A vacuum valve's bellows needs a fixed upper end that can be taken out with it. This part makes that end and seals it to the valve body. The datum is the floor of the body's recess, on the valve's axis; up is outward.

- Body: recess 46 mm across, 4 mm deep, above a 36 mm bore. An O-ring 39x2 lies in a groove 1.5 mm deep in the recess floor.
- Bonnet: presses from above, flush with the body's top. Its pilot, 18.85 mm across and 4 mm long, must be centred here.
- Bellows: 31 mm outside, 19 mm inside, stainless plies 0.13 mm thick, welded at its edge, 2 mm below the datum.
- Air above, vacuum below: about 80 N downward.
- Leak-tight and removable. 150 a year.

The part joins a welded seal to a removable one. It is turned from 304, which welds to the stainless bellows, with lip, seal face, rim and bore cut in one chucking so that they run true to each other.

The rim is 45.85 mm across and 4 mm thick. It drops into the recess with 0.15 mm of play and fills it to the top, so the bonnet clamps it metal to metal. The O-ring below then has 1.5 mm of room and is squeezed 25%. The air's 80 N presses the same way and helps the seal.

A neck of 31 mm reaches 2 mm down to the bellows. A groove 1.5 mm square leaves a lip only 0.5 mm thick at its end; this heats quickly enough to melt together with a 0.13 mm ply.

The 19 mm bore matches the bellows and centres the bonnet's pilot.

CAD program (FreeCAD, mm):

```python
"""Bellows collar."""

import FreeCAD as App
import Part
from FreeCAD import Vector

DOWN = Vector(0, 0, -1)
POPPET_D = 31
BELLOWS_BORE = 19
WELD_LIP, WELD_RELIEF = 0.5, 1.5  # a thin rim at each end of the bellows, with a square groove behind it
COLLAR_D, COLLAR_T, COLLAR_NECK, PILOT_PLAY = 46, 4, WELD_LIP + WELD_RELIEF, 0.15

# its seal face is z = 0; the bonnet clamps it into the body
collar = Part.makeCylinder((COLLAR_D - PILOT_PLAY) / 2, COLLAR_T)
neck = Part.makeCylinder(POPPET_D / 2 - WELD_RELIEF, WELD_RELIEF, Vector(0, 0, 0), DOWN)
lip = Part.makeCylinder(POPPET_D / 2, WELD_LIP, Vector(0, 0, -WELD_RELIEF), DOWN)
bore = Part.makeCylinder(BELLOWS_BORE / 2, COLLAR_NECK + COLLAR_T + 2, Vector(0, 0, -COLLAR_NECK - 1))

result = collar.multiFuse([neck, lip]).cut(bore).removeSplitter()
Part.show(result)
```
